Opposite its servo, each ankle and shoulder of a small walking robot turns on a pin. The pin is fixed to the inner face of a fork cheek, which is the datum; a 1.6 mm pilot hole runs 6 mm into the cheek on the joint's axis. The limb's bearing is a plain bore of 6.9 mm diameter, from 0.5 to 5.1 mm off the datum, its first 0.5 mm flared. The servo's case follows at 5.6 mm, and nothing may touch it. The limb swings through 180° at up to 500° per second, dry and unlubricated. The steady load is at most 2.4 N across the pin, when the robot stands on one foot. Each robot has four, so 200 are needed a year.

At 2.4 N the pressure is tiny: on a 6.6 mm pin with 3.6 mm of full contact it is 2.4 / (6.6 x 3.6) = 0.10 MPa. A printed PLA pin is enough, and no metal bush is needed.

The diameter leaves 0.3 mm of running play in the 6.9 mm bore. The pin is 5 mm long, so it nearly fills the bearing and ends 0.6 mm short of the servo.

An M2 screw through a 2.3 mm hole holds it to the cheek. The head lies in a recess 1.8 mm deep, because a proud head would rub on the servo's case. The wall round the recess is still 1.15 mm.

It is filament printed upright, solid and in 0.1 mm layers, so that the running surface comes out round. A 0.4 mm chamfer leads it into the bore.

The part in FreeCAD (millimetres):

```python
"""Pivot pin. Screwed to the pivot cheek; the limb's front plate turns on it."""

import FreeCAD as App
import Part
from FreeCAD import Vector

EDGE = 0.4  # broken edges
CLEAR = 2.3
SINK_D = 4.3
PIN_D, PIN_L, PIN_SINK = 6.6, 5, 1.8


def holes(part, points, d, plane=App.Placement(), depth=100):
    """Holes square to a plane, to that depth on either side of it."""
    for x, y in points:
        hole = Part.makeCylinder(d / 2, 2 * depth, Vector(x, y, -depth))
        part = part.cut(hole.transformed(plane.toMatrix()))
    return part


def rim(part, end):
    """Outer edges of the top (-1) or bottom (0) face."""
    return sorted(part.Faces, key=lambda f: f.CenterOfMass.z)[end].OuterWire.Edges


pin = Part.makeCylinder(PIN_D / 2, PIN_L)
pin = pin.makeChamfer(EDGE, rim(pin, -1))
pin = holes(pin, [(0, 0)], CLEAR)
pin = holes(pin, [(0, 0)], SINK_D, App.Placement(Vector(0, 0, PIN_L), App.Rotation()), PIN_SINK)

result = pin
Part.show(result)
```
